This part is the rigid centre of a drive wheel on a ceiling-rail vehicle. It joins the vehicle's drive flange to a bonded elastic tread. Depths count from its front rim face.

- Tread: inside diameter 218 mm, from 1.5 to 53.5 mm deep; must not creep sideways or round.
- Flange: seat 138 mm across at 9 mm; pilot 102 g6, 30 mm long; twelve M6 screws on a 120 mm circle, reaching 12 mm, 11.5 kN each.
- Puller, or a cover on spacers 8 mm across: six M6 screws on a 160 mm circle, in line with every second flange screw, same reach.
- Shaft from behind: 80 mm across.
- Room: 62 mm wide, centred at 27.5 mm.
- Load: 5 kN radial at 27.5 mm; 250 N m peak.
- Mass: 3.6 kg at most.
- Cleanroom air, 15 to 55 °C; wiped with isopropanol; must pass static charge from tread to flange.
- 400 a year, in lots of 50.

Mass rules out steel, and a plain aluminium ring 55 mm wide would still weigh 4.3 kg. I turn the core from 6061-T6 bar and mill a 16 mm recess into each side. With the hub face 9 mm down to meet the flange, that brings it to 3.1 kg. The 23 mm web that remains is centred at 27.5 mm, right under the load.

The web also has to take the puller threads. They need 14 mm of full thread and a 19 mm drilling, so 4 mm is left behind the full drill diameter. The floor's corner radii leave a flat from 150 to 169 mm across for the spacers. The flange screws load their aluminium threads to 58 MPa, so no inserts are needed.

The bore is 102 H7 with a tapered lead-in, and holds full size to 38 mm below the seat, past the pilot's end. A 90 mm lip behind it clears the shaft and gives a clamp something to hold during milling.

Five round grooves, 1 mm deep, key the tread sideways; a straight knurl between them, not drawn, stops it turning. Anodising keeps the surface clean, with bore, threads and rim left bare.

CAD program (CadQuery, mm):

```python
"""Core."""

from math import radians, tan
import cadquery as cq

CORE_D = 218
WIDTH = 55
RIM_CHAMFER = 1
DISH_D = 190  # where the dish's wall meets the rim face
DISH_DEPTH = 16
DISH_SLOPE = 15
DISH_EDGE_R = 3
DISH_ROOT_R = 8
HUB_D = 140
HUB_DEPTH = 9
EDGE_R = 1
ROOT_R = 5
RECESS_D = 186  # a recess in the back leaves the web under the middle of the tread
RECESS_DEPTH = DISH_DEPTH
BORE_D = 102  # ISO 286 H7, for the g6 pilot of the drive flange, which ends short of the bore's root
BORE_ROOT_R = 4
LEAD_IN, LEAD_IN_ANGLE = 2, 15
LIP_D = 90
LIP_WIDTH = 4
LIP_CHAMFER = 0.5
THREAD_D = 6  # ISO 261 M6
THREAD_PITCH = 1
THREAD_DEPTH = 14  # full thread
TAP_DEPTH = THREAD_DEPTH + 3 * THREAD_PITCH  # with the tap's lead
DRILL_D = THREAD_D - THREAD_PITCH
DRILL_DEPTH = TAP_DEPTH + 2 * THREAD_PITCH
MOUTH_D = 6.5
HUB_PCD, HUB_HOLES = 120, 12
WEB_PCD, WEB_HOLES = 160, 6
HOLE_RINGS = [(HUB_PCD, HUB_HOLES, HUB_DEPTH), (WEB_PCD, WEB_HOLES, DISH_DEPTH)]
GROOVES = 5  # shallow round grooves in the bond face key the tread sideways
GROOVE_PITCH = 9
GROOVE_R = 3
GROOVE_DEPTH = 1
GROOVE_Z = [GROOVE_PITCH * ((GROOVES - 1) / 2 - i) - WIDTH / 2 for i in range(GROOVES)]


def dish_radius(depth):
    """The radius of the dish's sloping wall at this depth."""
    return DISH_D / 2 - depth * tan(radians(DISH_SLOPE))


def corner(section, point):
    """The section with its vertex at this (radius, z) point selected."""
    return section.reset().vertices(cq.selectors.NearestToPointSelector((*point, 0)))


def core_section():
    """Half the core's section, as (radius, z)."""
    rim, hub, recess, bore, lip = CORE_D / 2, HUB_D / 2, RECESS_D / 2, BORE_D / 2, LIP_D / 2
    mouth, floor = dish_radius(0), dish_radius(DISH_DEPTH)
    seat, web_front, web_back = -HUB_DEPTH, -DISH_DEPTH, RECESS_DEPTH - WIDTH
    shoulder, back = LIP_WIDTH - WIDTH, -WIDTH
    lead_in = [(bore + LEAD_IN * tan(radians(LEAD_IN_ANGLE)), seat), (bore, seat - LEAD_IN)]
    points = [
        (rim, 0), (mouth, 0), (floor, web_front), (hub, web_front), (hub, seat),
        *lead_in, (bore, shoulder), (lip, shoulder), (lip, back),
        (hub, back), (hub, web_back), (recess, web_back), (recess, back), (rim, back),
    ]
    fillets = [
        (DISH_EDGE_R, [(mouth, 0)]),
        (DISH_ROOT_R, [(floor, web_front)]),
        (ROOT_R, [(hub, web_front), (hub, web_back), (recess, web_back)]),
        (EDGE_R, [(hub, seat), (hub, back), (recess, back)]),
        (BORE_ROOT_R, [(bore, shoulder)]),
    ]
    chamfers = [
        (RIM_CHAMFER, [(rim, 0), (rim, back)]),
        (LIP_CHAMFER, [(lip, shoulder), (lip, back)]),
    ]
    outline = cq.Wire.makePolygon([cq.Vector(r, z, 0) for r, z in points], close=True)
    section = cq.Sketch().face(outline)
    for radius, places in fillets:
        for place in places:
            section = corner(section, place).fillet(radius)
    for length, places in chamfers:
        for place in places:
            section = corner(section, place).chamfer(length)
    return section.reset()


section = (
    core_section()
    .push([(CORE_D / 2 - GROOVE_DEPTH + GROOVE_R, z) for z in GROOVE_Z])
    .circle(GROOVE_R, mode="s")
    .reset()
)
core = cq.Workplane("XZ").placeSketch(section).revolve(360, (0, 0, 0), (0, 1, 0))

for pcd, count, depth in HOLE_RINGS:
    core = (
        core.copyWorkplane(cq.Workplane("XY", origin=(0, 0, -depth)))
        .polarArray(pcd / 2, 0, 360, count)
        .cskHole(THREAD_D, MOUTH_D, 90, depth=THREAD_DEPTH)
        .polarArray(pcd / 2, 0, 360, count)
        .hole(DRILL_D, DRILL_DEPTH)
    )

result = core
```
